A gripper's outer yoke moves the far jaw through this straight rod, which pulls with up to 106 N and pushes back with up to 84 N over a 3 mm stroke. Taking the yoke's outer face as zero, the yoke has a 4 mm hole 6 mm long with a 2 mm cross pin at 3 mm, and the jaw has a 4.1 mm seat whose flat floor lies at 45.6 mm, with an M2.5 screw coming 4.65 mm through it. In between, the rod passes 4.3 mm holes in a wall and in the other jaw without touching. Some 500 are needed yearly, for dry rooms, and the jaw's place must follow from sizes alone.

The rod's length decides where the far jaw stands, so I give it two definite ends instead of an adjustable thread. It is 45 mm long. The screw draws its inner end onto the seat's floor, and the cross pin fixes the other end 0.6 mm below the yoke's face.

It is turned from stainless 303 and ground to 3.96 mm, which gives 0.04 mm of play in the yoke and 0.17 mm of room all round in the clearance holes.

The inner end has only a 0.15 mm chamfer, to keep a broad face round its M2.5 thread. The outer end has 0.3 mm. The thread is 5.5 mm deep, more than the screw reaches.

The weakest section is at the cross hole, where 4.7 mm² is left: 106 / 4.7 = 23 MPa. A soft, free-cutting stainless is therefore strong enough.

The part in FreeCAD (millimetres):

```python
"""Push rod. Its outer end is z = 0, which lies 0.6 mm below the yoke's outer face; the end in the jaw is z = -45."""

import math
import FreeCAD as App
import Part
from FreeCAD import Vector

PITCH = {2: 0.4, 2.5: 0.45, 3: 0.5, 4: 0.7, 5: 0.8}
DRILL_POINT = 140
LEAD_IN = 0.3
PLAY = 0.04
YOKE_T = 6
PUSH_HOLE, PUSH_SUNK, PIN_D = 4, 0.6, 2
PUSH_D = PUSH_HOLE - PLAY
PUSH_L, PUSH_EDGE, PUSH_MOUTH, PUSH_THREAD = 45, 0.15, 0.1, 5.5
PUSH_PIN = YOKE_T / 2 - PUSH_SUNK


def half_section(*points):
    """A face of (radius, z) points, to revolve about z."""
    corners = [Vector(r, 0, z) for r, z in points]
    return Part.Face(Part.makePolygon(corners + corners[:1]))


def point_of(d):
    """Length of a drill's point."""
    return d / 2 / math.tan(math.radians(DRILL_POINT / 2))


def core_of(m, depth):
    """Diameter and depth of the tap drill under a thread of that depth."""
    return round(m - PITCH[m], 2), round(depth + 2 * PITCH[m], 1)


core_d, core_depth = core_of(2.5, PUSH_THREAD)

rod = half_section(
    (0, 0),
    (PUSH_D / 2 - LEAD_IN, 0),
    (PUSH_D / 2, -LEAD_IN),
    # The end that bears in the jaw keeps a broad face round its thread
    (PUSH_D / 2, -PUSH_L + PUSH_EDGE),
    (PUSH_D / 2 - PUSH_EDGE, -PUSH_L),
    (2.5 / 2 + PUSH_MOUTH, -PUSH_L),
    (2.5 / 2, -PUSH_L + PUSH_MOUTH),
    (2.5 / 2, -PUSH_L + PUSH_THREAD),
    (core_d / 2, -PUSH_L + PUSH_THREAD),
    (core_d / 2, -PUSH_L + core_depth),
    (0, -PUSH_L + core_depth + point_of(core_d)),
).revolve(Vector(0, 0, 0), Vector(0, 0, 1), 360)

pin_hole = Part.makeCylinder(PIN_D / 2, PUSH_HOLE, Vector(0, -PUSH_HOLE / 2, -PUSH_PIN), Vector(0, 1, 0))

result = rod.cut(pin_hole)
Part.show(result)
```
